In a robot's gear drives, each intermediate shaft runs on a fixed axle that is slightly eccentric. A fitter turns the axle until the gears mesh without play. This part then locks it there.

- The axle's head is 48 mm across and stands 0.3 mm proud of the cover's machined face.
- The cover has two M6 threads on a 62 mm circle, centred on the axle. They go right through its 15 mm wall into the oil space.
- Up to 84 mm across is free on the face.
- The gears load the axle with up to 30 kN, 0.2 mm off its centre, so it tries to turn with 6 Nm.
- Locking must not disturb the setting.
- Fitted outside the oil space, in grinding dust.
- Four to a robot, 1,600 a year.

Friction is enough here, and it locks the axle at any angle. A flat disc bridges the head and is pulled down by two screws. The head stands 0.3 mm proud, so the disc bears on it and not on the cover. The screws pull straight down, so tightening them does not turn the axle.

With only 2.5 kN in each screw, the head is pressed with 5 kN. At a friction of 0.12 on a 22 mm radius, that resists 13 Nm on one face alone, twice what is needed.

The disc is 4 mm thick. The screws pull 7 mm outside the head's edge and bend it there to about 110 MPa, well within S235. A full M6 preload of about 9 kN would bend it for good, so the screws are tightened lightly, to about 3 Nm. Thread locker keeps them from working loose and seals their threads against the oil.

A diameter of 78 mm covers the screw heads and the recess. The blank is laser-cut with two 6.6 mm holes, then tumbled and painted.

The part in FreeCAD (millimetres):

```python
"""Axle cap. z runs outward from the floor of the gear room: the cover's machined face is at z = 91, and the disc bears on the axle's head at z = 91.3."""

import FreeCAD as App
import Part
from FreeCAD import Vector

CLEARANCE = {3: 3.4, 4: 4.5, 5: 5.5, 6: 6.6, 8: 9, 10: 11, 12: 13.5, 16: 17.5, 20: 22, 24: 25}


def rod(d, z0, z1, centre=(0, 0)):
    return Part.makeCylinder(d / 2, z1 - z0, Vector(centre[0], centre[1], z0))


CAST_GAP = 4  # from all that turns to the cast floors and covers
TRAIN_DEPTH = CAST_GAP + 44 + 24 + CAST_GAP
CAP_Z, CAP_D, CAP_T, CAP_GAP = TRAIN_DEPTH + 15, 78, 4, 0.3  # the axle is turned with a pin spanner until its mesh is free of play; its head stands proud, and the cap clamps it
CAP_BOLTS = [(62 / 2, 0), (-62 / 2, 0)]

cap = rod(CAP_D, CAP_Z + CAP_GAP, CAP_Z + CAP_GAP + CAP_T)
cap = cap.cut([rod(CLEARANCE[6], CAP_Z - 0.5, CAP_Z + CAP_GAP + CAP_T + 0.5, p) for p in CAP_BOLTS])

result = cap
Part.show(result)
```
